A digging drum has curved walls of 0.8 mm aluminium sheet, rolled to outside radii of 214 and 176 mm, which must be joined at many points to flat ends so that an end can be taken off from outside with a hex key, without reaching in. The ends have 5.5 mm holes for M5 screws, 13 mm inside the sheet's outer surface, and sheet and end meet at a right angle. Together the joints carry 10 kg of soil and a few hundred newtons of cutting force, in dust. Each drum takes 22, made with saw and drill only.

With 22 joints sharing the load, each carries little, so size and ease of making decide. A slice of 20 × 20 × 2 mm angle joins the two faces.

- One leg has a 4.1 mm hole for a blind rivet through the rolled sheet. The other has a 6.4 mm hole for a pressed-in M5 nut, which stays put when the end is unscrewed.
- Both holes are 12 mm from the heel. With the sheet's thickness this puts the nut under the hole in the drum's end.
- The slice is 16 mm long. Laid flat inside the curve it touches with its edges, and the gap at its middle is only 0.15 mm on the larger radius and 0.18 mm on the smaller. The rivet closes that, so one tab fits both sheets and needs no curve of its own.
- The 2 mm wall gives the pressed-in nut enough metal to grip.

The stock is 6063-T6, drilled in a jig and tumbled.

The model, in build123d:

```python
"""Drum tab."""

from build123d import *

RIVET_HOLE = 4.1
CLINCH_HOLE = 6.4
CRUSH_HOLE = 10.2
TAB, TAB_T, TAB_L, TAB_RIVET = 20, 2, 16, 12
Y = Vector(0, 1, 0)
Z = Vector(0, 0, 1)
UP = (Align.CENTER, Align.CENTER, Align.MIN)


def hole(at, along, d, depth, **finish):
    """A drilled hole; finish is tap and tap_depth, ream, countersink, or blind for the drill's point."""
    return dict(at=Vector(at), along=Vector(along), d=d, depth=depth, **finish)


def drill(holes):
    for h in holes:
        d = h.get("ream", h["d"])
        with Locations(Plane(h["at"], z_dir=h["along"])):
            with Locations((0, 0, -1)):
                Cylinder(d / 2, h["depth"] + 1, align=UP, mode=Mode.SUBTRACT)
                if "tap" in h:
                    Cylinder(h["tap"] / 2, h["tap_depth"] + 1, align=UP, mode=Mode.SUBTRACT)
            if "countersink" in h:
                Cone(h["countersink"] / 2, 0, h["countersink"] / 2, align=UP, mode=Mode.SUBTRACT)
            if h.get("blind"):
                with Locations((0, 0, h["depth"])):
                    Cone(d / 2, 0, 0.3 * d, align=UP, mode=Mode.SUBTRACT)


def cut_list(w, h, wall, start, end, holes, mitres=(0, 0)):
    mouths = [hole(bolt["at"], bolt["along"], CRUSH_HOLE, wall) for bolt in holes if "sleeve" in bolt]
    return dict(w=w, h=h, wall=wall, start=start, end=end, holes=holes + mouths, mitres=mitres)


DRUM_TAB = cut_list(TAB, TAB, TAB_T, -TAB_L / 2, TAB_L / 2, [hole((0, TAB_RIVET, 0), Z, CLINCH_HOLE, TAB_T), hole((0, 0, TAB_RIVET), Y, RIVET_HOLE, TAB_T)])
stock = DRUM_TAB

with BuildPart() as bar:
    with BuildSketch(Plane.YZ.offset(stock["start"])):
        Rectangle(stock["w"], stock["wall"], align=Align.MIN)
        Rectangle(stock["wall"], stock["h"], align=Align.MIN)
    extrude(amount=stock["end"] - stock["start"])
    drill(stock["holes"])

result = bar.part
```
